A curved metal shell holds the user's thigh to a leg brace. It must stand off from the brace's thigh plate, because a second plate, 12 mm thick, slides between them when the thigh's length is set. Design the distance piece.

From the thigh plate's face, the sliding plate takes the first 12 mm and needs 1 mm of air. Then comes a 2 mm fabric band, which is punched to let your part through, and then the shell. An M5 countersunk screw passes through shell and distance piece into a thread in the plate. Four are used per thigh, in two rows 26 mm apart; along the thigh, the sliding plate's end stops 13 mm from the nearest screw's axis.

The hip drive pushes the thigh with up to 670 N, 89 mm from the plate's face, and tries to tip the shell about the two rows. Number needed: 1,600 a year.

The piece must keep a fixed distance and give the shell a broad foot. The length adds up to 12 + 1 + 2 = 15 mm, so it passes through the band and bears on metal. If it stopped at the fabric, the screw would loosen as the band settled.

The tipping moment is 670 × 0.089 = 60 N m. Over rows 26 mm apart that is 2,300 N per row, or 1,150 N on each piece. On the end face, 15.2 mm outside and 5.5 inside, 158 mm², that is 7.3 MPa. The tightened screw presses harder: at about 5 kN it adds 32 MPa. The sum, 39 MPa, is far below the 240 MPa or so at which 6061-T6 yields, so this aluminium is ample. The 16 mm is there for the foot: it spreads the push on the shell. Its 8 mm radius also leaves 5 mm to the end of the sliding plate.

It is turned from bar, drilled 5.5 mm for the M5 screw, and faced to length so that all four carry alike. A 0.4 mm chamfer on the outer edges keeps them from cutting the fabric.

The part in FreeCAD (millimetres):

```python
"""Cuff spacer. It passes through the band and bears on the shell."""

import FreeCAD as App
import Part
from FreeCAD import Vector

LINK_T = 12
BAND_T = 2
CUFF_SPACER_D = 16
CUFF_GAP = LINK_T + 1
CLEAR = {3: 3.4, 4: 4.5, 5: 5.5, 6: 6.6, 8: 9, 12: 13}


def turned(profile):
    """Revolves a profile of (diameter, z) corners about the Z axis."""
    points = [Vector(diameter / 2, 0, z) for diameter, z in profile]
    face = Part.Face(Part.makePolygon(points + points[:1]))
    return face.revolve(Vector(0, 0, 0), Vector(0, 0, 1), 360)


d = CUFF_SPACER_D
bore = CLEAR[5]
length = CUFF_GAP + BAND_T

sleeve = turned([(bore, 0), (d - 0.8, 0), (d, 0.4), (d, length - 0.4), (d - 0.8, length), (bore, length)])

result = sleeve
Part.show(result)
```
